This is the roof and upper frame of a 28 g toy quadcopter whose four arms fold. Datum: craft's centre, floor z = 0, nose toward −y; mm.

- Meets the lower shell at z = 15, within 46 × 46.
- Arm pivots at x, y = ±16. Hubs: radius 4, top z 18.8; bore 3.12 at z 13.25, widening upward at 0.5° a side. Arms, 4.6 wide and up to z 18.2, swing 115° anticlockwise from the diagonals.
- Lower shell has a 3.1 socket on each pivot, floor z 12.75. Tapping screws 1.4 × 4, here and for the circuit board; here their heads seat at z 11.85.
- Circuit board: z 16 to 16.8, holes 1.6 at (−7, 7) and (7, −7).
- Camera housing 5 × 4.2 × 2, front at y −13.5; lens 5.2 across, axis z 15.
- Wi-Fi board 13.5 × 13 × 0.6, centre (−1.45, −2), underside z 19.2.
- Switch 6.7 wide, 1.4 high, on a board tongue 8.9 wide, facing −x at x −13.7.
- Blades sweep above z 24.9.
- A red and a blue light show at the tail.
- Thrust 0.11 N an arm, 15 from its pivot; 1 m falls.
- Visible, coloured face; straight-opening mould; 100,000 a year.

ABS is stiff and takes paint, and at this volume it is injection moulded with 0.9 mm walls.

The roof is a four-pointed star, 24.5 mm high in the middle. That gives the Wi-Fi board its height yet stays under the blades, and the points run out to rings over the hubs. The rings' undersides at z 18.9 leave the hubs 0.1 mm.

A 3 mm post hangs through each hub to z 12.75, where the lower socket steadies its end. It has 0.5° of draft, matching the bore, and a 1.1 mm hole for a tapping screw from below. Two bosses end at z 16.8 to take the circuit board.

Walls round the camera housing leave 0.03 mm a side, so they set the lens's aim. Only the upper half of the lens hole is here, which avoids a slide. Stepped ribs locate the Wi-Fi board, and a hood with an open notch covers the switch.

The part in CadQuery (millimetres):

```python
"""Top shell."""

import math
import cadquery as cq

PIVOT = 16
FOLD = 115
HEIGHT = 29
WALL = 0.9
DRAFT = 1
SHUT_DRAFT = 3
SEAM = 15
NOSE = 15.3
FLANK = 14.4
OUTLINE = [(15.1, -11.8), (15.1, -8.8), (13.6, 0), (15.8, 10.2), (PIVOT, PIVOT),
           (11.8, 15.1), (6, 15.2), (0, 14.7), (-10.2, 16.4), (-PIVOT, PIVOT),
           (-15.1, 11.8), (-15.1, 8), (-FLANK, 4.8), (-FLANK, -4.8), (-15.7, -10.2), (-PIVOT, -PIVOT),
           (-11.8, -15.1), (-3.8, -NOSE), (3.8, -NOSE), (10.2, -16.4), (PIVOT, -PIVOT)]
LOBE_R = 5.1
BULGE_R = 6
POCKET_R = 4.2
LENS_HOLE = 5.3
EDGE_R = 0.3
DECK = 17.1
APEX = (0, 0, 24.5)
NOTCH = (0, 8.25, 22.55)
RIDGE = (8.45, 8.45, 22.8)
SHOULDER = (6.7, 11.25)
RIDGE_END = (12.5, 12.5, 20)
FLANK_FOOT = (0, 11.2, 18.6)
BULGE_TOP = 15.9  # thick enough to fill
RING_LOW, RING_TOP, RING_BORE_R, RING_ROUND = 18.9, 20.3, 4.2, 0.3
RING_COVE, TROUGH = 0.45, 19.7
CONE_R, CONE_TIP_R, CONE_TOP = 4.3, 0.75, 22.3
CONE_HOLLOW_R, CONE_HOLLOW_TOP = 3.3, 20.3
CAMERA_HOOD_W, CAMERA_HOOD_FRONT, CAMERA_HOOD_TOP = 7.1, 14.5, 18.6
ARCH_R = 3.5
SWITCH_HOOD_W, SWITCH_HOOD_TOP = 9.2, 19.4
HOOD_COVE = 0.8
HOOD_NOTCH_W, HOOD_NOTCH_END = 3.3, 12.5
SPOILER_W, SPOILER_BACK, SPOILER_TOP = 19, 13.7, 19.9
SILL_W, SILL_TOP = 12, 16.5
LAMP_ROOM_W, LAMP_SLOT_W = 12, 7
HOOD_ROOT = 8
PORT_BACK, PORT_PLAY = 12.6, 0.15  # the opening for the switch and the board's tongue
SENSOR_WALL, SENSOR_PLAY, FLAT_CABLE_WAY = 0.7, 0.03, 3.8  # the camera's pocket
WIFI_RIBS = [(0, -1.5), (0, 4.5), (90, 1), (180, -4.5), (180, 3), (270, -4)]  # the module's edge that each takes, in degrees, and its place along it
RIB_OVER, RIB_BESIDE, WIFI_PLAY = 0.7, 0.9, 0.1
POST_D, POST_DRAFT, POST_END = 3, 0.5, 12.75
BOSS_D, BOSS_CORED = 2.8, 5.2
PILOT_D, PILOT_DEPTH = 1.1, 3.9
LOBE_LOW = 10.7
BEAM_W = 4.6
LEAD_IN = 0.25
BOARD_Z, BOARD_T = 16, 0.8
BOARD_HALF = 13.1
BOARD_SHOULDER = 6.8
TONGUE_W = 8.9
BOARD_SCREWS = [(-7, 7), (7, -7)]
BOARD_PLAY = 0.3
SWITCH_L = 6.7
WIFI_W, WIFI_L, WIFI_T = 13.5, 13, 0.6
WIFI_X, WIFI_Y, WIFI_Z = -1.45, -2, 19.2  # in the roof, away from the battery in the lower shell
LENS_FRONT = 16.5
SENSOR_W, SENSOR_H, SENSOR_T, SENSOR_FRONT = 5, 4.2, 2, 13.5
BOARD_TOP = BOARD_Z + BOARD_T
PORT_TOP = SWITCH_HOOD_TOP - WALL
POCKET_BACK = SENSOR_FRONT - SENSOR_T - SENSOR_WALL
PIVOTS = [cq.Location((0, 0, 0), (0, 0, 1), 90 * k) * cq.Location((PIVOT, PIVOT, 0), (0, 0, 1), 45)
          for k in range(4)]  # x along the open arm


def lean(height, degrees=DRAFT):
    return height * math.tan(math.radians(degrees))


def polar(radius, degrees):
    return radius * math.cos(math.radians(degrees)), radius * math.sin(math.radians(degrees))


def placed(body, places):
    """Copies of a body, one at each place."""
    return cq.Workplane(obj=cq.Compound.makeCompound([body.val().moved(place) for place in places]))


def plan(points, z, inset=0):
    outline = cq.Workplane("XY", origin=(0, 0, z)).polyline(points).close()
    return outline.offset2D(-inset, "intersection") if inset else outline


def oblong(x0, x1, y0, y1, z):
    return cq.Workplane("XY", origin=((x0 + x1) / 2, (y0 + y1) / 2, z)).rect(x1 - x0, y1 - y0)


def turned(*profile, start=0, end=360):
    """A solid of revolution about z from corners (radius, z)."""
    return (
        cq.Workplane("XZ")
        .polyline(profile)
        .close()
        .revolve(end - start, (0, 0, 0), (0, 1, 0))
        .rotate((0, 0, 0), (0, 0, 1), start)
    )


def drum(radius, z0, z1, draft=0, start=0, end=360):
    """A cylinder that narrows from z0 to z1."""
    return turned((0, z0), (radius, z0), (radius - lean(abs(z1 - z0), draft), z1), (0, z1), start=start, end=end)


def facet(a, b, c):
    a, b, c = cq.Vector(*a), cq.Vector(*b), cq.Vector(*c)
    normal = (b - a).cross(c - a)
    return cq.Plane(a, b - a, normal if normal.z > 0 else normal * -1)


def over(face, wall):
    """All that lies above a facet, or above the inside of its wall."""
    return cq.Workplane(face).workplane(offset=-wall).rect(100, 100).extrude(100)


def star(wall=0, cove=0):
    """The four-pointed roof: each eighth has a crown, a tip and a flank. The tips may run into the rings with a cove."""
    crown = facet(APEX, NOTCH, RIDGE)
    foot = cq.Vector(*SHOULDER, 0) - crown.origin
    shoulder = (*SHOULDER, -foot.dot(crown.zDir) / crown.zDir.z)
    quarter = (
        oblong(-1, PIVOT + BULGE_R, -1, PIVOT + BULGE_R, 0)
        .extrude(HEIGHT)
        .cut(over(facet(RIDGE, shoulder, RIDGE_END), wall))
    )
    if cove:
        ring = drum(LOBE_R - 0.25, LOBE_LOW, RING_TOP).translate((PIVOT, PIVOT, 0))
        quarter = quarter.union(ring).edges("%ELLIPSE").fillet(cove).cut(ring)
    quarter = quarter.intersect(plan([(0, 0), (PIVOT + 1, PIVOT + 1), (0, PIVOT + 1)], SEAM).extrude(HEIGHT - SEAM))
    for face in (crown, facet(NOTCH, shoulder, FLANK_FOOT)):
        quarter = quarter.cut(over(face, wall))
    quarter = quarter.mirror("YZ", union=True)
    roof = quarter
    for k in range(1, 4):
        roof = roof.union(quarter.rotate((0, 0, 0), (0, 0, 1), 90 * k))
    return roof


def swing(to_z, draft=DRAFT):
    """The room that an arm sweeps between the seam and to_z."""
    side, out = BEAM_W / 2 + 0.02 + lean(abs(to_z - SEAM), draft - DRAFT), 2 * LOBE_R
    cos, sin = polar(1, FOLD)
    folded = [(x * cos - side * sin, x * sin + side * cos) for x in (out, 0)]
    return (
        plan([(0, -side), (out, -side), polar(out, FOLD / 2), *folded], SEAM)
        .extrude(to_z - SEAM, taper=draft)
        .union(drum(POCKET_R + lean(abs(to_z - SEAM)) / 2, SEAM, to_z, DRAFT))
    )


def lens_hole():
    return cq.Workplane("XZ", origin=(0, -SENSOR_FRONT, SEAM)).circle(LENS_HOLE / 2).extrude(LENS_FRONT - SENSOR_FRONT)


def switch_port():
    """Wide for the board's tongue, and narrower above it for the switch."""
    tongue, switch = TONGUE_W / 2 + PORT_PLAY, SWITCH_L / 2 + PORT_PLAY
    half = [(tongue + lean(BOARD_TOP - SEAM, SHUT_DRAFT), SEAM), (tongue, BOARD_TOP + 0.1),
            (switch + 0.07, BOARD_TOP + BOARD_PLAY), (switch, PORT_TOP)]
    return (
        cq.Workplane("YZ", origin=(-PIVOT, 0, 0))
        .polyline(half + [(-y, z) for y, z in reversed(half)])
        .close()
        .extrude(PIVOT - PORT_BACK)
    )


def hood(wide, top, front):
    """Runs out of the star toward the nose, with a cove down each side."""
    side = wide / 2
    return (
        cq.Workplane("XZ", origin=(0, -HOOD_ROOT, 0))
        .polyline([(0, SEAM), (side + 2 * HOOD_COVE, SEAM), (side + 2 * HOOD_COVE, DECK), (side, DECK),
                   (side - lean(top - DECK), top), (0, top)])
        .close()
        .extrude(front - HOOD_ROOT)
        .edges(cq.selectors.NearestToPointSelector((side, -(HOOD_ROOT + front) / 2, DECK)))
        .fillet(HOOD_COVE)
        .mirror("YZ", union=True)
    )


def camera_pocket():
    """Walls round the sensor's housing: they set the lens's depth, aim and roll. The flat cable leaves at the back."""
    half, roof = SENSOR_W / 2 + SENSOR_PLAY, SEAM + SENSOR_H / 2
    wide, deep, high = 2 * (half + SENSOR_WALL), CAMERA_HOOD_FRONT - POCKET_BACK, NOTCH[2] - SEAM
    spread = 2 * lean(high, POST_DRAFT)
    slot = (-SENSOR_FRONT - SENSOR_PLAY, SENSOR_T - SENSOR_FRONT + SENSOR_PLAY)
    return (
        cq.Workplane("XY", origin=(0, -(CAMERA_HOOD_FRONT + POCKET_BACK) / 2, SEAM))
        .rect(wide, deep)
        .workplane(offset=high)
        .rect(wide + spread, deep + spread)
        .loft()
        .cut(oblong(-half, half, *slot, SEAM).extrude(roof - SEAM))
        .cut(oblong(-half - LEAD_IN, half + LEAD_IN, slot[0] - LEAD_IN, slot[1] + LEAD_IN, SEAM).extrude(LEAD_IN, taper=45))
        .cut(oblong(-FLAT_CABLE_WAY / 2, FLAT_CABLE_WAY / 2, slot[0], -HOOD_ROOT, SEAM).extrude(HEIGHT - SEAM, taper=POST_DRAFT))
    )


def wifi_ribs():
    """Stepped ribs under the roof: the WiFi module's top face lies against their steps, between their ends."""
    low, seat = WIFI_Z - 0.4, WIFI_Z + WIFI_T
    rib = (
        cq.Workplane("XZ")
        .polyline([(LEAD_IN + 0.1, low), (RIB_BESIDE, low), (RIB_BESIDE + lean(APEX[2] - low), APEX[2]),
                   (-RIB_OVER - lean(APEX[2] - seat), APEX[2]), (-RIB_OVER, seat), (0, seat), (0, WIFI_Z)])
        .close()
        .extrude(WALL / 2, both=True)
    )
    places = []
    for angle, along in WIFI_RIBS:
        across = WIFI_L if angle % 180 else WIFI_W
        places.append(cq.Location((WIFI_X, WIFI_Y, 0), (0, 0, 1), angle) * cq.Location((across / 2 + WIFI_PLAY, along, 0)))
    return placed(rib, places)


def top_skin():
    ring = (
        drum(LOBE_R, SEAM, RING_TOP, DRAFT)
        .cut(drum(RING_BORE_R, RING_TOP, TROUGH, DRAFT))
        .faces(">Z")
        .edges()
        .fillet(RING_ROUND)
    )
    bulge = drum(BULGE_R, SEAM, BULGE_TOP, DRAFT, start=180, end=350).faces(">Z").edges("%CIRCLE").fillet(EDGE_R)
    cone = (
        cq.Workplane("XY", origin=(0, 0, TROUGH))
        .polygon(8, 2 * CONE_R)
        .workplane(offset=CONE_TOP - TROUGH)
        .polygon(8, 2 * CONE_TIP_R)
        .loft()
    )
    arch = cq.Workplane("XZ", origin=(0, WALL - CAMERA_HOOD_FRONT, SEAM)).circle(ARCH_R).extrude(2 * WALL)
    return (
        oblong(-2 * PIVOT, 2 * PIVOT, -2 * PIVOT, 2 * PIVOT, SEAM)
        .extrude(DECK - SEAM)
        .cut(oblong(-SILL_W / 2, SILL_W / 2, HOOD_ROOT, 2 * PIVOT, DECK).extrude(SILL_TOP - DECK, taper=SHUT_DRAFT))
        .union(star(cove=RING_COVE))
        .union(hood(CAMERA_HOOD_W, CAMERA_HOOD_TOP, CAMERA_HOOD_FRONT))
        .union(hood(SWITCH_HOOD_W, SWITCH_HOOD_TOP, PIVOT).rotate((0, 0, 0), (0, 0, 1), -90))
        .union(oblong(-SPOILER_W / 2, SPOILER_W / 2, HOOD_ROOT, SPOILER_BACK, SILL_TOP).extrude(SPOILER_TOP - SILL_TOP, taper=DRAFT))
        .union(arch)
        .intersect(plan(OUTLINE, SEAM).extrude(APEX[2] + 1 - SEAM, taper=DRAFT))
        .cut(placed(drum(RING_BORE_R + RING_ROUND, TROUGH, HEIGHT), PIVOTS))
        .union(placed(ring, PIVOTS))
        .union(placed(bulge, PIVOTS))
        .union(placed(cone, PIVOTS))
    )


def top_room():
    """All that is hollow under the top shell."""
    hood_half, switch_half, inner_flank = CAMERA_HOOD_W / 2 - WALL, SWITCH_HOOD_W / 2 - WALL, FLANK - WALL - 0.05
    cone_hollow = turned((0, RING_LOW), (CONE_HOLLOW_R, RING_LOW), (POST_D / 2 + 0.4, CONE_HOLLOW_TOP), (0, CONE_HOLLOW_TOP))
    return (
        oblong(-2 * PIVOT, 2 * PIVOT, -2 * PIVOT, 2 * PIVOT, SEAM)
        .extrude(DECK - WALL - SEAM)
        .cut(oblong(-SILL_W / 2 - WALL, SILL_W / 2 + WALL, BOARD_HALF + BOARD_PLAY, 2 * PIVOT, SILL_TOP - WALL).extrude(DECK - SILL_TOP))
        .union(star(WALL))
        .intersect(plan(OUTLINE, SEAM, WALL).extrude(APEX[2] - SEAM, taper=DRAFT))
        .union(oblong(-hood_half, hood_half, WALL - CAMERA_HOOD_FRONT, -HOOD_ROOT, SEAM).extrude(CAMERA_HOOD_TOP - WALL - SEAM, taper=DRAFT))
        .union(oblong(-inner_flank, -HOOD_ROOT, -switch_half, switch_half, SEAM).extrude(PORT_TOP - SEAM, taper=DRAFT))
        .union(oblong(-inner_flank, -HOOD_ROOT, -BOARD_SHOULDER, BOARD_SHOULDER, SEAM).extrude(BOARD_TOP + BOARD_PLAY - SEAM, taper=DRAFT))
        .union(oblong(-LAMP_ROOM_W / 2, LAMP_ROOM_W / 2, HOOD_ROOT, SPOILER_BACK - WALL, SEAM).extrude(SPOILER_TOP - WALL - SEAM, taper=DRAFT))
        .union(oblong(-LAMP_SLOT_W / 2, LAMP_SLOT_W / 2, HOOD_ROOT, SPOILER_BACK + 0.25, SEAM).extrude(SPOILER_TOP - WALL - SEAM, taper=SHUT_DRAFT))
        .cut(camera_pocket())
        .cut(wifi_ribs())
        .union(lens_hole())
        .union(switch_port())
        .union(placed(swing(RING_LOW, SHUT_DRAFT), PIVOTS))
        .union(placed(cone_hollow, PIVOTS))
    )


def hood_notch():
    return oblong(-PIVOT, -HOOD_NOTCH_END, -HOOD_NOTCH_W / 2, HOOD_NOTCH_W / 2, SWITCH_HOOD_TOP).extrude(-WALL, taper=SHUT_DRAFT)


post_r, boss_top = POST_D / 2, NOTCH[2]
shell = top_skin().cut(top_room()).cut(hood_notch())

# posts on which the arms turn, with a lead-in
post = turned((PILOT_D / 2 + 0.15, POST_END), (post_r - 0.2, POST_END), (post_r, POST_END + LEAD_IN),
              (post_r + lean(CONE_HOLLOW_TOP - POST_END, POST_DRAFT), CONE_HOLLOW_TOP), (0, CONE_HOLLOW_TOP),
              (0, POST_END + PILOT_DEPTH), (PILOT_D / 2, POST_END + PILOT_DEPTH), (PILOT_D / 2, POST_END + 0.2))
shell = shell.union(placed(post, PIVOTS))

# bosses for the flight board
screws = [cq.Location((x, y, 0)) for x, y in BOARD_SCREWS]
boss = drum(BOSS_D / 2, BOARD_TOP, boss_top, -DRAFT)
pilot = turned((0, BOARD_TOP), (PILOT_D / 2 + 0.2, BOARD_TOP), (PILOT_D / 2, BOARD_TOP + 0.3),
               (PILOT_D / 2 - 0.03, BOARD_TOP + BOSS_CORED), (0, BOARD_TOP + BOSS_CORED))
shell = shell.union(placed(boss, screws)).cut(placed(pilot, screws))

result = shell
```
